A sliding bolt locks the door of a small steam steriliser. This part guides the bolt at the free end of the door's cross-beam and passes its load to the beam's two steel bars. Positions count from the bolt's axis and the bars' outer end.

- Bars: 64 mm apart, equally above and below the axis; their front edges lie 11 mm ahead of it.
- Bolt: 17.92 mm in diameter, hardened, greased, 25 mm of travel. When thrown, its full round reaches 35 mm inwards from the bars' end; further in, its front half is cut away.
- Load: 7.1 kN across the bolt, 20 mm outside the bars' end, with the bolt thrown.
- The bolt must slide freely after the door frame has been joined.
- Room: 53 mm inwards, up to the crank's bridge, and 18 mm ahead of the axis, up to the door cover.
- Quantity: 2,000 a year.

The load sits outside the guide, so the bolt tries to tilt in its bore, and the length in contact decides the pressure. Only the outer 35 mm holds a full round when the bolt is thrown. The load acts 37.5 mm from the middle of that length, so the peak is about 7,100 / (18 × 35) × (1 + 6 × 37.5 / 35) = 84 MPa, which S355 carries. With only 25 mm in contact it would be 139 MPa.

I make the block 50 mm long, which stays 3 mm clear of the crank's bridge. With the bolt drawn, its full round fills all but the outer 1.5 mm of that length.

The block is 64 mm high to fill the gap between the bars, and 32 mm deep, which leaves 7 mm of steel before and behind the 18 mm bore. It is sawn from flat bar and welded in. The bore is drilled and reamed afterwards, since weld distortion could use up a clearance of 0.08 mm.

The part in build123d (millimetres):

```python
"""Bolt guide. The bolt's axis runs along x at y = -56, z = 0, and the bars' outer end is at x = 158; -y is ahead, z is up."""

from build123d import *

BAR_Z = 32
BAR_END = 158
BOLT_D = 18
BOLT_Y = -56
GUIDE_L, GUIDE_Y = 50, (-72, -40)
LOW = (Align.CENTER, Align.CENTER, Align.MIN)
CUT = Mode.SUBTRACT
X = Vector(1, 0, 0)


def on(at, z, x=None):
    """The place at a point, with its z axis along z."""
    return Plane(at, x_dir=x, z_dir=z).location


def block(xs, ys, zs, mode=Mode.ADD):
    with Locations((min(xs), min(ys), min(zs))):
        Box(*(abs(b - a) for a, b in (xs, ys, zs)), align=Align.MIN, mode=mode)


def rods(d, length, way, places, mode=Mode.ADD):
    with Locations(*[on(p, way) for p in places]):
        Cylinder(d / 2, length, align=LOW, mode=mode)


def holes(d, depth, way, places):
    rods(d, depth, way, places, CUT)


with BuildPart() as guide:
    block((BAR_END - GUIDE_L, BAR_END), GUIDE_Y, (-BAR_Z, BAR_Z))
    holes(BOLT_D, GUIDE_L, -X, [(BAR_END, BOLT_Y, 0)])

result = guide.part
```
